- Connects a moulded plastic blower wheel to its motor shaft, so that the plastic carries no clamping force.
- Datum: the shaft's shoulder.
- Shaft: 12 mm, stepping up to 15 mm at the shoulder; M10 thread from 26 mm up.
- Key: 4 x 4 x 20 mm to DIN 6885, its top 7.5 mm from the axis.
- Washer above: 20 mm across, bore 10.5 mm, pressed down by a nut.
- Plastic hub: 29 mm across, moulded on from 4 to 28 mm up. It must neither turn nor slide.
- Torque 1.9 N m at 1,600 rpm, with starts and stops; damp air.
- The wheel is balanced on this bore.
- 20,000 a year.

The nut must clamp metal on metal, so the bush is steel and 28 mm long. It sits on the shaft's shoulder and ends 2 mm above the start of the thread, where the washer bears on it alone.

Free-cutting steel suits turning from bar at this volume. Bore and seating face are cut in one chucking, so the wheel runs square. Zinc plating resists the damp.

The outside is 22 mm, which leaves 3.5 mm of plastic round it. Knurling, which the program leaves out, stops the hub from turning, and a groove 4 mm wide and 19 mm across stops it from sliding.

The keyway is broached right through, 4 mm wide and 7.8 mm from the axis, which clears the key by 0.3 mm. Under the groove about 1.4 mm of steel remains at the keyway's corners. The key's side sees 1.9 N m / 6 mm = 320 N on about 24 mm², or 13 MPa.

CAD program (OpenSCAD, mm):

```openscad
// Hub bush. The shaft's shoulder, the brief's datum, lies at z = -2.

$fn = 96;

DOME_TOP = 26;
HUB_L = 24;
BUSH_D = 22;
BUSH_L = 28;
GROOVE_D = 19;
GROOVE_W = 4;
CHAMFER = 0.5;
SHOULDER = DOME_TOP - BUSH_L;
GROOVE = DOME_TOP - HUB_L / 2;
SHAFT = 12;
KEY = 4;
KEYWAY = 7.8;
eps = 0.01;

module bush_blank() {
    rotate_extrude()
        polygon([
            [0, SHOULDER],
            [BUSH_D / 2 - CHAMFER, SHOULDER],
            [BUSH_D / 2, SHOULDER + CHAMFER],
            [BUSH_D / 2, GROOVE - GROOVE_W / 2],
            [GROOVE_D / 2, GROOVE - GROOVE_W / 2],
            [GROOVE_D / 2, GROOVE + GROOVE_W / 2],
            [BUSH_D / 2, GROOVE + GROOVE_W / 2],
            [BUSH_D / 2, DOME_TOP],
            [0, DOME_TOP]
        ]);
}

module bore() {
    rotate_extrude()
        polygon([
            [0, SHOULDER - eps],
            [SHAFT / 2 + CHAMFER + eps, SHOULDER - eps],
            [SHAFT / 2, SHOULDER + CHAMFER],
            [SHAFT / 2, DOME_TOP - CHAMFER],
            [SHAFT / 2 + CHAMFER + eps, DOME_TOP + eps],
            [0, DOME_TOP + eps]
        ]);
}

module keyway() {
    translate([0, -KEY / 2, SHOULDER - eps])
        cube([KEYWAY, KEY, BUSH_L + 2 * eps]);
}

module bush() {
    difference() {
        bush_blank();
        bore();
        keyway();
    }
}

bush();
```
